Sheets on a laser cutter's bed rest on a row of parallel bars, 220 mm apart, and the beam cuts through the sheet between them. Each bar bridges 1830 mm between the upright faces of two steel frame members; the shallower member is 60 mm deep, and the bar's top must lie flush with its top. The sheet weighs up to 50 kg per square metre, and on half of the bars a 1.5 mm steel deck lies under it. To stay in focus, the bar may sag no more than 1 mm, its own weight included. It meets smoke and hot offcuts in an indoor workshop. The yearly need is 360.

Sag decides the section. A 220 mm strip of sheet weighs 108 N/m, the deck under it 25 N/m, and a 30 x 60 x 1.5 mm steel tube adds 20 N/m. Standing on edge, the tube has a second moment of 120,000 mm⁴ and sags 0.89 mm over 1830 mm with the deck and 0.74 mm without, taken as simply supported. Laid flat, it would have only a third of that stiffness and sag about 2.6 mm with the deck.

On edge it also covers just 30 mm of each 220 mm, so where there is no deck most cuts fall in the open. Its 60 mm height equals the shallower frame member's, which brings the top flush and leaves the full end for welding.

The bar is S235, sawn square to 1830 mm. Welding closes both ends, so a 5 mm hole in the middle of the underside lets the hot air out and stays hidden from the sheet.

The part in FreeCAD (millimetres):

```python
"""Cross bar."""

import FreeCAD as App
import Part
from FreeCAD import Vector

BED_W = 2200
POST = 60
INNER_Y = BED_W / 2 - POST
VENT = 5
STRINGER_Y = -820
BAR_W = 30
BAR_H = 60
BAR_WALL = 1.5
BAR_L = INNER_Y - STRINGER_Y - POST / 2


def rounded(length, w, h, r):
    """A centred bar along x with its long edges rounded."""
    bar = Part.makeBox(length, w, h, Vector(-length / 2, -w / 2, -h / 2))
    return bar.makeFillet(r, [e for e in bar.Edges if e.BoundBox.XLength > length / 2])


def box_tube(w, h, wall, length):
    outer = rounded(length, w, h, 1.5 * wall)
    inner = rounded(length, w - 2 * wall, h - 2 * wall, wall / 2)
    return outer.cut(inner)


tube = box_tube(BAR_W, BAR_H, BAR_WALL, BAR_L)
vent = Part.makeCylinder(VENT / 2, BAR_WALL, Vector(0, 0, -BAR_H / 2))  # weld vent

result = tube.cut(vent)
Part.show(result)
```
